This piece covers the flat top of a glider's tail fin and steadies the rudder's upper end, in sea water and sun. From the rudder axis and the fin's top face, the fin has a slot 10.3 mm wide and 16.5 mm deep, from 20.8 to 55.2 mm forward, with 2.9 mm tapping screws entering from both sides at 28 and 48 mm forward, 9 mm down. The fin is 30 mm wide at 58 mm forward and narrows to 14 mm at 7 mm; an antenna stands 65 mm forward. The rudder's top lies 2 mm below the fin's, its trailing edge is 44 mm aft, and its 4 mm stainless pin rises 6 mm above the fin's top, turning 25° each way under 3 N of side load. Twenty a year.

A cover, a locating tongue and a light bearing can be one printed piece. PA12 needs no tool for 20 a year and runs wet against the stainless pin; paint protects it from the sun.

The plate is 6 mm thick, so the pin ends flush with its top. It runs from 63 mm forward, 2 mm short of the antenna, to 44 mm aft, level with the rudder's trailing edge. It is 32 mm wide in front, to overlap the fin, and narrows aft. The top edge is rounded 2 mm.

A tongue 10 mm thick, 34 mm long and 16 mm deep drops into the slot with 0.15 mm each side. The screws cut their own threads in its 2.3 mm holes. The pin turns in a 4.3 mm hole; 3 N on 4 × 6 mm is only 0.13 MPa.

The model, in CadQuery:

```python
"""Fin cap. y points aft and z up; the rudder axis is at x = 0, y = 276, and the fin's top face at z = 345."""

import cadquery as cq

FIN_TOP = 345
FIN_CAP_T, FIN_CAP_FRONT, FIN_CAP_SCREWS, FIN_CAP_SCREW_Z = 6, 213, (228, 248), 336
CAP_TONGUE, CAP_TONGUE_T, CAP_TONGUE_Z = (221, 255), 10, 329
RUDDER_Y = 276
RUDDER_CHORD = 50
RUDDER_T = 12

end = RUDDER_Y - RUDDER_T / 2 + RUDDER_CHORD
half = [(16, FIN_CAP_FRONT), (16, FIN_CAP_FRONT + 25), (9, end)]

outline = (
    cq.Sketch()
    .polygon(half + [(-x, y) for x, y in reversed(half)] + half[:1])
    .vertices("not (<Y or >Y)")
    .fillet(40)
    .reset()
    .vertices("<Y")
    .fillet(5)
    .reset()
    .vertices(">Y")
    .fillet(7)
    .reset()
)

cap = (
    cq.Workplane("XY", origin=(0, 0, FIN_TOP))
    .placeSketch(outline)
    .extrude(FIN_CAP_T)
    .faces(">Z")
    .edges()
    .fillet(2)
)

tongue = (
    cq.Workplane("XY", origin=(-CAP_TONGUE_T / 2, CAP_TONGUE[0], CAP_TONGUE_Z))
    .box(CAP_TONGUE_T, CAP_TONGUE[1] - CAP_TONGUE[0], FIN_TOP - CAP_TONGUE_Z, centered=False)
)
cap = cap.union(tongue)

fin_cap_screws = (
    cq.Workplane("YZ")
    .pushPoints([(y, FIN_CAP_SCREW_Z) for y in FIN_CAP_SCREWS])
    .circle(2.3 / 2)
    .extrude(CAP_TONGUE_T, both=True)
)
cap = cap.cut(fin_cap_screws)

# upper rudder bearing
bearing = cq.Workplane("XY", origin=(0, RUDDER_Y, FIN_TOP)).circle(4.3 / 2).extrude(FIN_CAP_T)
cap = cap.cut(bearing)

result = cap
```
